A slanting stay steadies the portal of a desktop 3D printer, and this piece joins its upper end to the right end of the top bar. Measure from the bar's outer end, the middle of its depth and its top face, with x outward, y to the rear and z up. The bar is 20 × 20, and a plastic cap covers its end face. Two M5 screws go down through the bar at x = −30 and −10, y = 0. The stay ends in an eye 6 wide for an M5 screw along x, centred at x = −5.5, y = −66, z = −12. The stay runs down and forward from there, 206 forward for 546 down, and pulls or pushes with up to 75 N when a print jams. A carriage rises below to z = −23.5. We need 10,000 a year for indoor use.

The eye hangs 56 in front of the bar and the end face is taken, so the piece has to go round the front. It is one blank of 2.5 mm DC01, stamped, bent twice and powder coated. A tab lies on the bar under its two M5 screws, a flap folds down in front, and a second bend turns the arm forward just outside the bar's end.

The arm's lower edge is at z = −22, 1.5 above the carriage. It is 17.5 high. The stay's vertical share, 70 N at about 52 mm, twists the flap with 3.3 × 3,640 / (17.5 × 2.5²) = 110 MPa of shear, against about 115 at DC01's typical yield of 200. That margin is thin, but only a jam uses it.

Sheet of 2.5 would give an M5 screw only three threads, so a 7.1 hole takes a pressed-in threaded bush. Both bends have an inside radius of one thickness.

The model, in build123d:

```python
"""Right stay arm. It lies on the end of the top bar, folds down over its front and reaches forward to the stay."""

import math
from build123d import *

UP = (0, 0, 1)
FRONT = (0, -1, 0)
BACK = (0, 1, 0)
RIGHT = (1, 0, 0)
CLEAR = {3: 3.4, 4: 4.5, 5: 5.5}  # clearance holes
PLATE = 2.5
BUSH_D = 7.1
CELL = 20
HALF = CELL / 2
CELLS = (-HALF, HALF)  # the bar's two M5 screws, from the middle between them
LEG_H = 65
POST_H = 550
DECK = LEG_H + CELL
POST_Y, POST_TOP = 282, DECK + POST_H
FRAME_TOP = POST_TOP + CELL
STAY_HEAD = (216, 643)
ARM_REACH, ARM_DROP, ARM_STEP = 74, 22, 4.5


def across(y):
    """A sketch plane for x and z, which extrudes toward the front."""
    return Plane.XZ.offset(-y)


def along(x):
    """A sketch plane for y and z, which extrudes toward the right."""
    return Plane.YZ.offset(x)


def outline(*corners, mode=Mode.ADD):
    """Adds a polygon to the sketch; a third number is that corner's radius."""
    face = Face(Wire.make_polygon([corner[:2] for corner in corners]))
    for x, y, radius in (corner for corner in corners if len(corner) == 3):
        face = face.fillet_2d(radius, [min(face.vertices(), key=lambda v: math.hypot(v.X - x, v.Y - y))])
    add(face, mode=mode)


def holes(points, diameter):
    with Locations(*points):
        Circle(diameter / 2, mode=Mode.SUBTRACT)


def bend(centre, axis, length, start, end, thickness, radius=None):
    """A bend about the line from centre along axis, between the directions start and end."""
    centre, axis, start, end = map(Vector, (centre, axis, start, end))
    inner = centre + start * (radius or thickness)
    outer = inner + start * thickness
    section = Face(Wire.make_polygon([inner, outer, outer + axis * length, inner + axis * length]))
    revolve(section, Axis(centre, start.cross(end)), start.get_angle(end))


inner, face = -2 * CELL, -HALF - PLATE
root = face - 2 * PLATE
with BuildPart() as arm:
    with BuildSketch():
        outline((inner, -HALF), (-PLATE, -HALF), (-PLATE, HALF, 2), (inner, HALF, 2))
        holes([(-CELL + c, 0) for c in CELLS], CLEAR[5])
    extrude(amount=PLATE)
    bend((inner, -HALF, -PLATE), RIGHT, -PLATE - inner, UP, FRONT, PLATE)
    with BuildSketch(across(face)):
        outline((inner, -PLATE), (inner, -ARM_DROP, 2), (-PLATE, -ARM_DROP), (-PLATE, -PLATE))
    extrude(amount=PLATE)
    bend((-PLATE, root, -ARM_DROP), UP, ARM_DROP - ARM_STEP, BACK, RIGHT, PLATE)
    with BuildSketch(along(0)):
        outline((root, -ARM_DROP), (-ARM_REACH, -ARM_DROP, 8), (-ARM_REACH, -ARM_STEP, 8), (root, -ARM_STEP))
        holes([(STAY_HEAD[0] - POST_Y, STAY_HEAD[1] - FRAME_TOP)], BUSH_D)
    extrude(amount=PLATE)

result = arm.part
```
